A drone's battery slides in from the tail and is guided at both sides. Design the guide; each aircraft has two, so 2,000 a year.

Datum: x from the aircraft's centreline, y aft from the first screw, z up from the deck. The deck has tapped M3 holes at x = 32, y = 0, 48 and 96. The space ends at a wall at y = -32 and at the deck's tail at y = 118.

The pack's underside runs at z = 2.5. Along each side it has a flange 1.8 mm thick that reaches x = 39.7; above the flange its wall stands at x = 38. Nothing may stand up under the pack.

The pack weighs 1.4 kg and must stay down at 2 g, so each guide holds 14 N upward. It is changed in the field, often in gloves and with grit about.

The same section all along suits an extrusion, here 6063-T6, sawn to 128 mm and anodised against wear from the sliding pack.

The foot is 2.5 mm thick and carries the pack at the right height. Its M3 screws are countersunk, so the pack passes over them. A 1.3 mm outer wall and a lip above it make a slot 2.05 mm high, which gives the flange 0.25 mm of play upward and 0.25 mm at the side. The lip reaches in to x = 38.3 and overlaps the flange by 1.4 mm. Fourteen newtons spread along it bend the wall by less than 1 MPa.

A flange in a gloved hand won't find a 2 mm slot, so the slot opens by 3 mm over the last 9 mm. I mill this mouth at both ends and place the screws evenly about the middle. One rail, turned round, then serves either side.

CAD program (build123d, mm):

```python
"""Battery rail. Its y = 0 is at the middle screw, 48 mm aft of the brief's datum; x and z are the brief's."""

import math
from build123d import *

CLEAR_M3 = 3.4
RAIL_SCREW_X, RAIL_SCREW_YS = 32, (0, 48, 96)
PACK_HALF = 38
RAIL_T, RAIL_YS, PACK_BASE_T, PACK_FLANGE = 2.5, (-16, 112), 1.8, 39.7
RAIL_H, RAIL_PLAY, RAIL_FLARE = 8.5, 0.25, (9, 3)      # the slot's mouths: length, and how much higher than the slot
PACK_FLOOR = RAIL_T + PACK_BASE_T


def outline_of(points):
    """A face from its corners; a third number makes the side before a corner an arc of that radius, turning left if it is positive."""
    with BuildSketch() as outline:
        with BuildLine():
            for start, (*end, r) in zip([p[:2] for p in points[-1:] + points], [(*p, 0)[:3] for p in points]):
                if math.dist(start, end) > 1e-6:
                    RadiusArc(start, tuple(end), -r) if r else Line(start, tuple(end))
        make_face()
    return outline.sketch


def turned(profile, axis=Axis.Z):
    """A round solid from (radius, place along the axis) points, or (radius, place, radius of the arc that leads there)."""
    with BuildPart() as part:
        with BuildSketch(Plane.XZ if axis == Axis.Z else Plane.XY):
            add(outline_of([p if axis == Axis.Z else (p[1], p[0], *(-r for r in p[2:])) for p in profile]))
        revolve(axis=axis)
    return part.part


RAIL_SLOT = PACK_FLOOR + RAIL_PLAY


def rail_section():
    inner, slot, lip = RAIL_SCREW_X - 4.2, PACK_FLANGE + RAIL_PLAY, PACK_HALF + 0.3
    return [(inner, 0), (slot + 1.3, 0), (slot + 1.3, RAIL_H), (lip, RAIL_H), (lip, RAIL_SLOT), (slot, RAIL_SLOT), (slot, RAIL_T), (inner, RAIL_T)]


SINK_D = 6.8    # countersink for ISO 10642 M3


def countersunk(places, top):
    hole = turned([(0, 0), (CLEAR_M3 / 2, 0), (CLEAR_M3 / 2, top - (SINK_D - CLEAR_M3) / 2), (SINK_D / 2, top), (0, top)])
    return [Pos(x, y) * hole for x, y in places]


RAIL_MID, RAIL_HALF = sum(RAIL_YS) / 2, (RAIL_YS[1] - RAIL_YS[0]) / 2
MOUTH_R = (RAIL_SLOT - RAIL_T) / 2

with BuildPart() as rail:
    with BuildSketch(Plane.XZ):
        Polygon(rail_section(), align=None)
    extrude(amount=RAIL_HALF, both=True)
    with BuildSketch(Plane.YZ.offset(PACK_HALF)):   # a mouth at each end, as the same rail serves both sides
        start = RAIL_HALF - RAIL_FLARE[0]
        add(outline_of([(RAIL_HALF, RAIL_T), (RAIL_HALF, RAIL_SLOT + RAIL_FLARE[1]), (start, RAIL_SLOT), (start, RAIL_T, MOUTH_R + 1e-6)]))
        mirror(about=Plane.YZ)
    extrude(amount=5, mode=Mode.SUBTRACT)
    add(countersunk([(RAIL_SCREW_X, y - RAIL_MID) for y in RAIL_SCREW_YS], RAIL_T), mode=Mode.SUBTRACT)

result = rail.part
```
